In a robot's wrist, a small servo motor drives the tool's reducer through spur gears. Design the gear on the motor. Its shaft, measured from the mounting face, is Ø19 from a shoulder at 6 mm to a plain tip at 35 mm, without a thread, and has a 6 x 6 x 20 key from 12 to 32 mm that stands 2.5 mm proud. The wheel has 44 teeth, module 1.5, 20°; its axis is 60 mm away and its teeth lie from 23 to 34 mm. Torque peaks at 11.2 N m, and the speed is about 3100 rpm, in grease. The gear enters with the motor through a Ø60.5 bore. 300 motors are fitted a year.

Sixty millimetres at module 1.5 allows 80 teeth in all, so this gear gets 36. Its outside is Ø57, which passes the Ø60.5 bore.

The shaft's tip has no thread, so no end screw can hold the gear. It needs a hub for a set screw: Ø36, from the shoulder at 6 mm to the teeth at 22 mm. An M5 set screw at 16 mm presses on the key, and the hub leaves 5.7 mm of thread there. The hub is also smaller than the tooth roots, so the hob runs out freely.

The teeth reach from 22 to 35 mm, 1 mm past the wheel's on each side, and end flush with the shaft. The key sees 11.2 / 0.0095 = 1180 N, about 34 MPa. Bore and keyway run straight through. I use 42CrMo4, hobbed and induction-hardened.

CAD program (build123d, mm):

```python
"""J6 pinion."""

import math
from functools import cache
from types import SimpleNamespace as Sizes
from build123d import *

LEAD_IN = 0.5
KEY22, KEY19 = (Sizes(w=6, h=6, l=length, shaft=3.5, hub=2.8, back=3) for length in (28, 20))
M6 = Sizes(name="AC servo motor 80 frame, 1 kW, 3.2 N m, 5000 rpm at most", rated=3.2, peak=11.2, kg=3.6, length=136, frame=80, flange=9, pilot=70, pcd=90, m=5,
           shaft=19, reach=35, shoulder=6, key=KEY19, tip=0, screw=16, cap_d=0, cap=18, notch=26)
BACKLASH = 0.04
PINION6 = Sizes(module=1.5, z=36, teeth=(22, 35), hub=36, set_screw=5, set_at=16)
PITCH = {3: 0.5, 4: 0.7, 5: 0.8, 6: 1, 8: 1.25, 10: 1.5, 12: 1.75, 16: 2, 20: 2.5}
COUNTERSINK = {6: (13.44, 4)}  # ISO 10642: diameter, key


def facing(origin, normal, x=(1, 0, 0)):
    return Plane(origin=origin, x_dir=x, z_dir=normal)


XY = Plane.XY


def polar(r, angle, about=(0, 0)):
    return about[0] + r * math.cos(math.radians(angle)), about[1] + r * math.sin(math.radians(angle))


def corners(points):
    """The corner circles of a polygon (x, y, radius), taken anticlockwise; a hollow corner's radius is negative."""
    circles = []
    for before, point, after in zip(points[-1:] + points, points, points[1:] + points[:1]):
        here, r = Vector(*point[:2]), point[2] if len(point) > 2 else 0
        a, b = (Vector(*before[:2]) - here).normalized(), (Vector(*after[:2]) - here).normalized()
        centre = here + (a + b) * (r / abs(a.cross(b).Z) if r else 0)
        circles.append((centre.X, centre.Y, -r if a.cross(b).Z > 0 else r))
    return circles


def outline(circles, grow=0):
    """The face inside a band that is wrapped anticlockwise round circles (x, y, radius)."""
    circles = [(x, y, r + grow) for x, y, r in circles]
    normals = [math.degrees(math.atan2(b[1] - a[1], b[0] - a[0]) - math.acos(max(-1, min(1, round((a[2] - b[2]) / math.dist(a[:2], b[:2]), 9)))))
               for a, b in zip(circles, circles[1:] + circles[:1])]
    edges = []
    for k, (x, y, r) in enumerate(circles):
        arrive, leave, following = normals[k - 1], normals[k], circles[(k + 1) % len(circles)]
        sweep_angle = (leave - arrive) % 360 if r > 0 else -((arrive - leave) % 360)
        if r:
            edges.append(Edge.make_three_point_arc(*(polar(r, arrive + sweep_angle * t, (x, y)) for t in (0, 0.5, 1))))
        start, end = polar(r, leave, (x, y)), polar(following[2], leave, following[:2])
        if math.dist(start, end) > 1e-5:
            edges.append(Edge.make_line(start, end))
    return Face(Wire(edges))


def polygon(points):
    """A face from corners (x, y) or (x, y, radius), taken either way round."""
    area = sum(a[0] * b[1] - a[1] * b[0] for a, b in zip(points, points[1:] + points[:1]))
    return outline(corners(points if area > 0 else points[::-1]))


def turned(plane, profile):
    """A body of revolution about the plane's normal; the profile's corners are (radius, height) or (radius, height, fillet)."""
    return Solid.revolve(plane * (Plane.XZ * polygon(profile)), 360, Axis(plane.origin, plane.z_dir))


def prism(plane, face, low, high):
    return Solid.extrude(plane.offset(low) * face, plane.z_dir * (high - low))


def disc(plane, d, low, high):
    return Solid.make_cylinder(d / 2, high - low, plane.offset(low))


def tapped(face, spots, m, depth, through=False, pitch=None, spot=0, above=0, drilled=0):
    pitch = pitch or PITCH[m]
    return Sizes(kind="tapped", face=face, spots=spots, m=m, d=round(round((m - pitch) * 20 + 0.01) / 20, 2), depth=depth, pitch=pitch, through=through,
                 drilled=drilled or (depth if through else depth + 2 * pitch), spot=spot, above=above)


def cutters(holes):
    """The room that a pattern of holes takes."""
    r, top = holes.d / 2, max(holes.above, 0.5)
    mouth = holes.m / 2 if holes.kind == "tapped" else r
    profile = [(0, top), (holes.spot / 2, top), (holes.spot / 2, 0), (mouth, 0)] if holes.spot else [(0, top), (mouth, top)]
    if holes.kind == "countersunk":
        head = COUNTERSINK[holes.m][0] / 2
        profile = [(0, top), (head + top, top), (r, r - head)]
    if holes.through:
        profile += [(mouth, -holes.depth - 0.5), (0, -holes.depth - 0.5)]
    else:
        profile += [(mouth, -holes.depth), (r, -holes.depth)] if mouth > r else []
        profile += [(r, -holes.drilled), (0, -holes.drilled - 0.6 * r)]
    return [turned(holes.face.shift_origin(holes.face.from_local_coords(spot)), profile) for spot in holes.spots]


def drill(patterns):
    for holes in patterns:
        add(cutters(holes), mode=Mode.SUBTRACT)


def cut(*solids):
    for solid in solids:
        add(solid, mode=Mode.SUBTRACT)


def toothed(gear):
    """A disc with involute teeth, 20 degrees, one of them on +x."""
    pitch_r, angle = gear.module * gear.z / 2, math.radians(20)
    base, tip, root = pitch_r * math.cos(angle), pitch_r + gear.module, pitch_r - 1.25 * gear.module

    def half(r):
        here = math.acos(min(1, base / r))
        return math.degrees((math.pi * gear.module / 2 - BACKLASH) / (2 * pitch_r) + math.tan(angle) - angle - math.tan(here) + here)

    low, edges = max(base, root), []
    flank = [(r, half(r)) for r in (low, (low + tip) / 2, tip)]
    for k in range(gear.z):
        at = 360 * k / gear.z
        edges += [Edge.make_three_point_arc(*(polar(r, at + way * a) for r, a in flank)) for way in (1, -1)]
        edges += [Edge.make_line(polar(root, at + way * half(low)), polar(low, at + way * half(low))) for way in (1, -1) if low > root]
        edges.append(Edge.make_three_point_arc(*(polar(tip, at + way * half(tip)) for way in (-1, 0, 1))))
        edges.append(Edge.make_three_point_arc(*(polar(root, at + a) for a in (half(low), 180 / gear.z, 360 / gear.z - half(low)))))
    return prism(XY, Face(Wire(edges)), *gear.teeth)


def keyway(shaft, key, low, high):
    """DIN 6885, in a hub, toward +x."""
    return prism(XY, polygon([(0, -key.w / 2), (shaft / 2 + key.hub, -key.w / 2), (shaft / 2 + key.hub, key.w / 2), (0, key.w / 2)]), low, high)


def through_bore(d, low, high):
    r = d / 2
    return turned(XY, [(0, low), (r + LEAD_IN, low), (r, low + LEAD_IN), (r, high - LEAD_IN), (r + LEAD_IN, high), (0, high)])


def set_screw_hole(gear, m):
    return tapped(facing((gear.hub / 2, 0, gear.set_at), (1, 0, 0), (0, 1, 0)), [(0, 0)], gear.set_screw, (gear.hub - m.shaft) / 2 - m.key.hub, through=True)


def pinion_with_hub(gear, m):
    with BuildPart() as pinion:
        add(disc(XY, gear.hub, m.shoulder, gear.teeth[0]))
        add(toothed(gear))
        cut(through_bore(m.shaft, m.shoulder, gear.teeth[1]), keyway(m.shaft, m.key, 0, gear.teeth[1] + 1))
        drill([set_screw_hole(gear, m)])
    return pinion.part


@cache
def make_j6_pinion():
    return pinion_with_hub(PINION6, M6)


result = make_j6_pinion()
```
